The left of two brackets joins a robot's upper and lower trays, 5 kg of dishes on each, to cross rails; 600 a year. Measured out from the robot's middle, forward from the rear upper rail and down from the upper tray's underside, the rails' M5 threads lie 208 out, at 0 and 88 forward (top face 6 down) and at 70 and 200 forward (210 down), and the trays' M4 screws lie 196 out, at −30 and 170 forward (0 down) and at 35 and 235 forward (204 down), all driven from above. A robot hand fills the space out to 212, the heads of its screws on the upper rails reach 184 out, and the lower tray's rim reaches 228; an 86 mm square touch pad goes outside, centred 52 forward and 66 down, with two M4 screws 60 apart and its cable 28 above centre; a guest may lean 100 N per bracket on the lower tray's edge, 331 forward, and the deburring tumbler takes 300 mm.

One folded channel does the whole job: two flanges for trays and rails, and a web outside the hand for the pad. Laser-cut 5052 aluminium folds without cracking and needs no tool of its own.

The leaning guest tips the bracket about the front upper rail, which pulls 100 × (331 − 88) / 88 = 276 N on the rear upper rail's screw, 21 mm from the web. The lower tray's dishes, 25 N per bracket centred 153 forward, add 25 × (153 − 88) / 88 = 18 N; the upper tray's stand over the front rail and add none. If 50 mm of flange shares these 294 N, 3 mm sheet sees 82 MPa, against a yield near 190; 2 mm would see 185.

The flanges are 46 mm wide and lie on the rails. They fill 3 of the 6 mm under each tray, which leaves 3 for a spacer. Holes of 5.4 mm take press-in nuts for the tray screws.

The web leans forward to follow the lower tray and is about 158 mm wide at its top, enough to back the pad. Two 8 mm holes in the upper flange let a driver reach the lower screws beneath, but only on the bench: on the robot the hand lies under both holes, so the lower rails and tray are screwed on before the bracket goes over the upper rails. The bracket is 299 mm long overall, so it fits the tumbler.

The model, in CadQuery:

```python
"""Side bracket left.

X is out from the robot's middle, -Y is forward and Z is up from the floor.
The brief's datum, the rear upper rail and the upper tray's underside, lies at Y = -180, Z = 928.
"""

import cadquery as cq

CLEAR = {3: 3.4, 4: 4.5, 5: 5.5, 6: 6.6, 8: 8.5}
CLINCH_HOLE = {4: 5.4, 6: 8.7}
TRAY_Y, TRAY_Z = (-268, -333), (928, 724)  # upper, lower: middle and underside
TRAY_SCREW_X, TRAY_SCREW_Y = 196, (118, -82)
TRAY_SPACER_T = 3
SIDE_X, SIDE_T, SIDE_FLANGE, SIDE_BAND, SIDE_BLEND, SIDE_CORNER = 232, 3, 46, 16, 14, 5
ACCESS_HOLE = 8  # in the top flanges, for a driver to reach the screws of the lower tray and its rear rail
SIDE_TOP = (-131, -365)  # rear and front end; the rear one, under the upper tray, keeps the bracket inside the tumbler's 300
SIDE_BOTTOM, SIDE_WEB_TOP, SIDE_WEB_BOTTOM = (-148, -430), (-150, -308), (-180, -352)  # rear and front ends
RAIL_SCREW_X = 208
RAIL_Y = ((-180, -268), (-250, -380))  # upper pair, lower pair
PAD_PITCH = 60
PAD_Y = -232
PAD_Z = 862
PAD_HOLE_Z = 890
SMALL_GROMMET_HOLE = 12


def bores(z, points, d):
    """Round cutters through the flange whose upper face is at z."""
    return cq.Workplane("XY", origin=(0, 0, z + 1)).pushPoints(points).circle(d / 2).extrude(-(2 * SIDE_T + 1))


def holes(points, d):
    """Round cutters through the web."""
    return cq.Workplane("YZ").pushPoints(points).circle(d / 2).extrude(SIDE_X + 1)


SIDE_TOP_Z, SIDE_BOTTOM_Z = (z - TRAY_SPACER_T for z in TRAY_Z)  # upper faces of the two flanges
PAD_SCREWS = [(PAD_Y + s * PAD_PITCH / 2, PAD_Z) for s in (1, -1)]
ACCESS_HOLES = [(TRAY_SCREW_X, TRAY_Y[1] + TRAY_SCREW_Y[0]), (RAIL_SCREW_X, RAIL_Y[1][0])]

top, bottom, inner = SIDE_TOP_Z, SIDE_BOTTOM_Z - SIDE_T, SIDE_X - SIDE_FLANGE
high, low = top - SIDE_BAND, bottom + SIDE_BAND

hollow = (
    cq.Workplane("XZ")
    .moveTo(inner - 1, bottom + SIDE_T)
    .lineTo(SIDE_X - SIDE_T, bottom + SIDE_T)
    .lineTo(SIDE_X - SIDE_T, top - SIDE_T)
    .lineTo(inner - 1, top - SIDE_T)
    .close()
    .extrude(510, both=True)
    .edges("|Y and >X")
    .fillet(SIDE_T)
)
channel = (
    cq.Workplane("XZ")
    .polyline([(inner, bottom), (SIDE_X, bottom), (SIDE_X, top), (inner, top)])
    .close()
    .extrude(500, both=True)
    .edges("|Y and >X")
    .fillet(2 * SIDE_T)
    .cut(hollow)
)

rear, front = (
    [(SIDE_TOP[k], top), (SIDE_TOP[k], high), (SIDE_WEB_TOP[k], high), (SIDE_WEB_BOTTOM[k], low), (SIDE_BOTTOM[k], low),
     (SIDE_BOTTOM[k], bottom)]
    for k in (0, 1)
)
side = (
    cq.Workplane("YZ")
    .polyline(rear[::-1] + front)
    .close()
    .extrude(SIDE_X + 1)
    .edges("|X")
    .filter(lambda e: round(e.Center().y) in SIDE_WEB_TOP + SIDE_WEB_BOTTOM)
    .fillet(SIDE_BLEND)
    .edges("|X")
    .filter(lambda e: round(e.Center().y) in SIDE_TOP + SIDE_BOTTOM and round(e.Center().z) in (high, low))
    .fillet(SIDE_CORNER)
)

bracket = (
    channel.intersect(side)
    .cut(holes(PAD_SCREWS, CLEAR[4]))
    .cut(holes([(PAD_Y, PAD_HOLE_Z)], SMALL_GROMMET_HOLE))
    .edges("|Z")
    .edges("<X")
    .fillet(SIDE_CORNER)
)
for z, tray_y, rails in zip((SIDE_TOP_Z, SIDE_BOTTOM_Z), TRAY_Y, RAIL_Y):
    bracket = bracket.cut(bores(z, [(TRAY_SCREW_X, tray_y + y) for y in TRAY_SCREW_Y], CLINCH_HOLE[4]))
    bracket = bracket.cut(bores(z, [(RAIL_SCREW_X, y) for y in rails], CLEAR[5]))
bracket = bracket.cut(bores(SIDE_TOP_Z, ACCESS_HOLES, ACCESS_HOLE))

result = bracket
```
